- This small plate dresses the front of a robot's bare shin, just below the knee.
- Datum: the knee axis, with heights measured down the shin.
- The shin is a 25 mm square tube with 5 mm outside corners. Its front face lies 12.5 mm ahead of the axis and has two M3 threads, 19 mm down and 4.5 mm either side of the middle.
- The thigh is a channel whose front web ends 12 mm below the axis. The web's inner face is 14 mm ahead of the axis.
- The knee goes 6.5° past straight, where the web stops the tube itself. The plate must not touch first.
- No load beyond handling; indoors, seen by visitors.
- Twelve are needed a year.

Appearance and the knee's last few degrees settle this part. It is laser cut from 1.5 mm aluminium and left bare, with two 3.4 mm screw holes. No bend is needed, because its middle lies on the flat of the tube's face, which is 25 − 2 × 5 = 15 mm wide between the rounded corners.

The top edge is 14 mm below the knee axis. At 6.5° past straight, its front corner rises to 14 cos 6.5° − 14 sin 6.5° = 12.3 mm below the axis, so it passes 0.3 mm under the thigh's web. An edge at 13 mm would rise to 11.3 mm and strike the web before the tube reached its stop.

The plate is 22 mm wide, which leaves 1.5 mm of tube showing on each side. It reaches 3.5 mm past the flat on each side, so its long edges stand 1.4 mm off the rounded corners, and a narrow gap shows there from the side. It is 38 mm long, and its corners are rounded to 1 mm for the hand.

CAD program (CadQuery, mm):

```python
"""Shin plate. z = 0 is the height of the knee axis, with z up; y = 0 is the tube's front face, 12.5 mm ahead of that axis, and -y is forward."""

import cadquery as cq

CLEAR = {2: 2.4, 2.5: 2.9, 3: 3.4, 4: 4.5, 5: 5.5, 6: 6.6, 8: 9, 10: 11}
SHIN_PLATE, SHIN_PLATE_T, SHIN_SCREWS = [(11, -52), (11, -14), (-11, -14), (-11, -52)], 1.5, [(4.5, -19), (-4.5, -19)]
CORNER_R = 1

plate = cq.Workplane("XZ").polyline(SHIN_PLATE).close().extrude(SHIN_PLATE_T).edges("|Y").fillet(CORNER_R)
screws = cq.Workplane("XZ").pushPoints(SHIN_SCREWS).circle(CLEAR[3] / 2).extrude(SHIN_PLATE_T)

result = plate.cut(screws)
```
